The column head of our gantry robot is a welded box that holds the beam well inward of the column. Please design its underside.

Datum: the column's centre at the underside's lowest plane; U runs inward along the beam. Two box posts, each 230 mm across and 90 mm along U, end under this plane at U ±82; their closed insides must be able to breathe. The head's top plate has its lower face 138 mm up and runs from U −265 to 955. Side plates, 5 mm thick, stand with their outer faces 230 mm apart.

Six lines of up to 11 mm rise between the posts at U 0, up to 65 mm to either side of the middle. Worst load: 5 kN down on the top plate at U 900. It is painted with the head, indoors. Two a robot, 120 a year.

With 5 kN at U 900, the head is a cantilever from the post's edge at U 127: 3.9 kN m. The underside is its compression flange. It lies about 141 mm below the top plate, so it carries 27 kN, and 220 × 5 mm of steel sees 25 MPa. The cable slot leaves only 40 mm of that width at U 0. The two posts share the moment, so half of 5 kN × 818 mm is left there: 2.05 kN m, or 14.5 kN in the underside. Without help from the side plates that is about 72 MPa, under a third of the 235 MPa at which S235 yields.

The moment fades toward the tip, and so can the depth. One strip of 5 mm S235 is laser-cut and bent twice. It is flat from U −182 to 235 over the posts, then rises at 10.5° to meet the top plate near U 953. On the short outer side it rises at 60°. Bending saves two weld seams across the strip. It is 220 mm wide, to fit between the side plates.

A 180 × 50 mm slot at U 0 passes the lines on either side of the middle, so one part serves both heads. A 12 mm hole over each post lets it breathe. All cut edges are broken 0.3 mm, for cables and hands.

CAD program (CadQuery, mm):

```python
"""Head belly. The origin is the brief's datum; x is U, y is up and z runs across the beam."""

import math
import cadquery as cq

EDGE_BREAK = 0.3
DRAIN_D = 12
BELLY_SLOT = (180, 50)
SKIN_T, SKIN_R = 5, 8  # plate thickness and inside bend radius
POST_AT = 82
HEAD_W, HEAD_Z, HEAD_TOP_Z, HEAD_TOP_T = 230, 1635, 1785, 12
HEAD_H = HEAD_TOP_Z - HEAD_TOP_T - HEAD_Z
BELLY_OUT, BELLY_IN, OUTER_SLOPE, INNER_SLOPE = -182, 235, 60, 10.5
BELLY_W = HEAD_W - 2 * SKIN_T

OUTER, INNER = math.radians(OUTER_SLOPE), math.radians(INNER_SLOPE)
OUTER_END, INNER_END = (HEAD_H - SKIN_T * math.cos(a) for a in (OUTER, INNER))
BELLY_LINE = [
    (BELLY_OUT - OUTER_END / math.tan(OUTER), OUTER_END),
    (BELLY_OUT, 0),
    (BELLY_IN, 0),
    (BELLY_IN + INNER_END / math.tan(INNER), INNER_END),
]
BELLY_TOP = [
    (BELLY_LINE[3][0] - SKIN_T * math.sin(INNER), HEAD_H),
    (BELLY_IN - SKIN_T * math.tan(INNER / 2), SKIN_T),
    (BELLY_OUT + SKIN_T * math.tan(OUTER / 2), SKIN_T),
    (BELLY_LINE[0][0] + SKIN_T * math.sin(OUTER), HEAD_H),
]

# bent sheet
belly = (
    cq.Workplane("XY", origin=(0, 0, -BELLY_W / 2))
    .polyline(BELLY_LINE + BELLY_TOP)
    .close()
    .extrude(BELLY_W)
)
belly = belly.edges("|Z").edges(">>Y[1]").fillet(SKIN_R)
belly = belly.edges("|Z").edges("<Y").fillet(SKIN_R + SKIN_T)

# both sides of the cut rim
belly = (
    belly.faces("<Z or >Z or <X or >X")
    .edges()
    .filter(lambda edge: abs(edge.Length() - SKIN_T) > 0.01)
    .chamfer(EDGE_BREAK)
)

slot = cq.Workplane("ZX").slot2D(*BELLY_SLOT).extrude(SKIN_T)
drains = (
    cq.Workplane("ZX")
    .pushPoints([(0, -POST_AT), (0, POST_AT)])
    .circle(DRAIN_D / 2)  # vents the posts
    .extrude(SKIN_T)
)
belly = belly.cut(slot).cut(drains)
belly = (
    belly.faces("|Y")
    .edges(cq.selectors.BoxSelector((-100, -1, -100), (100, SKIN_T + 1, 100), boundingbox=True))
    .chamfer(EDGE_BREAK)
)

result = belly
```
